- Fits an air gripper to a robot's tool face. Gripper and load together weigh at most 5 kg.
- Datum: the robot's tool face, which looks down. Angles are counted round its axis.
- Robot: face 63 across, recess 31.5 wide and 6 deep, four M6 threads, 9 deep, on a 50 circle at 45°, and a 6 mm pin hole, 7 deep, on that circle at 90°.
- Gripper: a flat top of 56 × 44. Two M4 screws come up through it on a 48 circle at 0° and 180°, and stand 7 mm out. Two 3 mm dowels, 8 long, 30 apart on the 90° line, enter it by 3.5 mm.
- The gripper covers the M6 places, so these screws go in first and must not stand out.
- A hose clamp, 8 wide, for 63 mm, goes round the part.
- Every millimetre of height lengthens the tool.
- Yearly need: 12.

Two hole patterns that don't match need a plate between them, as thin as the screws allow. I turn it from 6061 bar, since the centring spigot is round, and drill it on the mill.

The disc is 63 across, like the robot's face, and 9 thick, so its edge takes the 8 mm hose clamp. The M4 threads go right through, and the gripper's screws use 7 mm of them.

The M6 heads sink into 10.5 mm counterbores, 6.2 deep, and lie under the surface. This leaves 2.8 mm beneath each head, and an M6 × 10 still reaches 7.2 mm into the robot's threads.

A spigot, 31.46 across and 4 high, centres the disc in the recess without touching its bottom. A 6 mm pin pressed into a 5.98 hole sets the angle. The two 3 mm dowels sit in blind holes of 2.98, so a changed gripper comes back to the same place.

The part in CadQuery (millimetres):

```python
"""Gripper adapter."""

import cadquery as cq

CLEAR = {2.5: 2.9, 3: 3.4, 4: 4.5, 5: 5.5, 6: 6.6, 8: 8.5}  # clearance holes
LEAD_IN = 0.4  # chamfer on turned edges
PLAY = 0.04  # comes off a spigot
PRESS = 0.02  # interference of a press fit

TOOL_CIRCLE = 50
TOOL_RECESS = 31.5
TOOL_PIN = 6
ADAPTER_D = 63
ADAPTER_T = 9
ADAPTER_SEAT = 6.2
GRIPPER_SCREWS = 48
GRIPPER_PIN, GRIPPER_PIN_SUNK, GRIPPER_PIN_SPAN = (3, 8), 4.5, 30  # two dowels locate the gripper on its adapter

flange = cq.Workplane("XY").circle(ADAPTER_D / 2).extrude(-ADAPTER_T).edges("%CIRCLE").chamfer(LEAD_IN)
spigot = cq.Workplane("XY").circle((TOOL_RECESS - PLAY) / 2).extrude(4).faces(">Z").edges().chamfer(LEAD_IN)

underside = cq.Workplane(cq.Plane(origin=(0, 0, -ADAPTER_T), xDir=(1, 0, 0), normal=(0, 0, -1)))
top = cq.Workplane("XY")

adapter = (
    flange.union(spigot)
    .copyWorkplane(underside)
    .polarArray(TOOL_CIRCLE / 2, 45, 360, 4)
    .cboreHole(CLEAR[6], 10.5, ADAPTER_SEAT, ADAPTER_T)
    .copyWorkplane(top)
    .pushPoints([(0, TOOL_CIRCLE / 2)])
    .hole(TOOL_PIN - PRESS)
    .copyWorkplane(top)
    .pushPoints([(GRIPPER_SCREWS / 2, 0), (-GRIPPER_SCREWS / 2, 0)])
    .hole(4)
)

# a blind hole ends in the drill's point
pin_r = (GRIPPER_PIN[0] - PRESS) / 2
pin_depth = GRIPPER_PIN_SUNK + 1
pin_hole = (
    cq.Workplane("XZ", origin=(0, GRIPPER_PIN_SPAN / 2, -ADAPTER_T))
    .polyline([(0, -0.3), (pin_r, -0.3), (pin_r, pin_depth), (0, pin_depth + 0.6 * pin_r)])
    .close()
    .revolve(360, (0, 0), (0, 1))
)

result = adapter.cut(pin_hole).cut(pin_hole.mirror("XZ"))
```
